- Drives a T5 timing belt, 10 mm wide, from a stepper motor; 100 mm of belt per turn. 10,000 a year.
- Datum: the motor's mounting face, on the shaft axis.
- Shaft: 12 h6, ending at 30 mm. Its key is 4 mm wide, centred at 19 mm, about 15 mm long, with its top 7.5 mm from the axis.
- Belt centre: 16 mm, within 1 mm.
- The machine panel's front is at 6 mm. The pulley must pass the panel's 60 mm bore and end before 35 mm.
- A steel guide disc, 1 mm thick with a 26 mm bore, is to be fixed for good at each end of the teeth.
- Torque to 4.2 N m, both directions; at the belt's pitch radius of 15.9 mm that is a pull of 264 N. Steady belt pull 100 N.
- It comes off on site with ordinary tools, even after years on the shaft.

At 5 mm pitch, 100 mm per turn is 20 teeth, 31 mm over the tips. Extruded toothed bar in 6061-T6 brings the teeth with it, so the rest is sawing, turning, broaching and tapping.

The teeth are 11.5 mm long, giving the belt 0.75 mm a side between the discs, and their middle falls 15.75 mm from the mounting face. At each end a 25.9 mm seat takes a disc, and a lip of the pulley's own metal is rolled over it to 27 mm. No screws are needed, and the disc bears flat on the tooth ends.

A 24 mm hub in front passes through the front disc's bore. It holds an M4 set screw opposite the key, on the last millimetres of the shaft. The keyway reaches 7.8 mm from the axis, 0.3 mm clear of the key; at 4.2 N m its side sees about 31 MPa. Two M3 threads in the hub's face, 18 mm apart, take a puller.

The model, in build123d:

```python
"""Pulley. Drawn with both lips rolled over the guide discs.

z runs along the shaft, away from the motor; z = 0 is the pulley's inner face, 8 mm from the motor's mounting face.
"""

from build123d import *

M4 = 4
LEAD_IN = 0.5
SHAFT_D = 12
KEY_W = 4
PULLEY_L = 23.5
PULLEY_TEETH, PULLEY_D = 20, 31
BELT_GAP_W, BELT_ROOT_W, BELT_GAP_DEPTH, BELT_GAP_R = 2.96, 1.8, 1.25, 0.4
TEETH_FROM, TEETH_TO = 2, 13.5
HUB_D = 24
DISC_BORE = 26
DISC_T = 1
DISC_SEAT_D, LIP_D, LIP_H = DISC_BORE - 0.1, 27, 0.5
KEYWAY_TO = 7.8  # from the axis, DIN 6888
PULLER_R = 9
M3, PULLER_DEPTH = 3, 6  # puller threads
SET_SCREW_Z = 19.5
UP = (Align.CENTER, Align.CENTER, Align.MIN)
OUTWARD = (Align.MIN, Align.CENTER)


def section(*corners):
    """Half section to revolve about z; each corner is (radius, z) or (radius, z, fillet radius)."""
    with BuildSketch(Plane.XZ) as half:
        Polygon(*[c[:2] for c in corners], align=None)
        for r, z, radius in (c for c in corners if len(c) == 3):
            fillet(half.vertices().sort_by_distance((r, z, 0))[0], radius)
    return half.sketch


def tooth_gap(width, root, depth):
    """A gap between two teeth; its mouth lies on x = 0 and its root at x = depth."""
    outside = (2 * width - root) / 2
    with BuildSketch() as gap:
        with BuildLine():
            Polyline(*[(-depth, -outside), (depth, -root / 2), (depth, root / 2), (-depth, outside)][::1 if depth > 0 else -1], close=True)
        make_face()
    return gap.sketch


BELT_GAP = tooth_gap(BELT_GAP_W, BELT_ROOT_W, -BELT_GAP_DEPTH)


def pulley_outline():
    with BuildSketch() as teeth:
        Circle(PULLEY_D / 2)
        with PolarLocations(PULLEY_D / 2, PULLEY_TEETH):
            add(BELT_GAP, mode=Mode.SUBTRACT)
        fillet(teeth.vertices(), BELT_GAP_R)
    return teeth.sketch


lip_d = LIP_D
lip_h = LIP_H

bore, hub, seat, lip = SHAFT_D / 2, HUB_D / 2, DISC_SEAT_D / 2, lip_d / 2
inner, outer = TEETH_FROM - DISC_T, TEETH_TO + DISC_T
with BuildPart() as pulley:
    revolve(section((0, 0), (hub, 0), (hub, PULLEY_L - LEAD_IN), (hub - LEAD_IN, PULLEY_L), (0, PULLEY_L)))
    extrude(Pos(Z=TEETH_FROM) * pulley_outline(), amount=TEETH_TO - TEETH_FROM)
    with Locations((0, 0, inner)):
        Cylinder(seat, outer - inner, align=UP)
    with Locations((0, 0, inner - lip_h), (0, 0, outer)):
        Cylinder(lip, lip_h, align=UP)
    revolve(section((0, 0), (bore + LEAD_IN, 0), (bore, LEAD_IN), (bore, PULLEY_L), (0, PULLEY_L)), mode=Mode.SUBTRACT)
    Box(KEYWAY_TO, KEY_W, PULLEY_L, align=(*OUTWARD, Align.MIN), mode=Mode.SUBTRACT)
    with Locations((0, PULLER_R, PULLEY_L), (0, -PULLER_R, PULLEY_L)):
        Hole(M3 / 2, PULLER_DEPTH)
    with BuildSketch(Plane.YZ):
        with Locations((0, SET_SCREW_Z)):
            Circle(M4 / 2)
    extrude(amount=-HUB_D, mode=Mode.SUBTRACT)

result = pulley.part
```
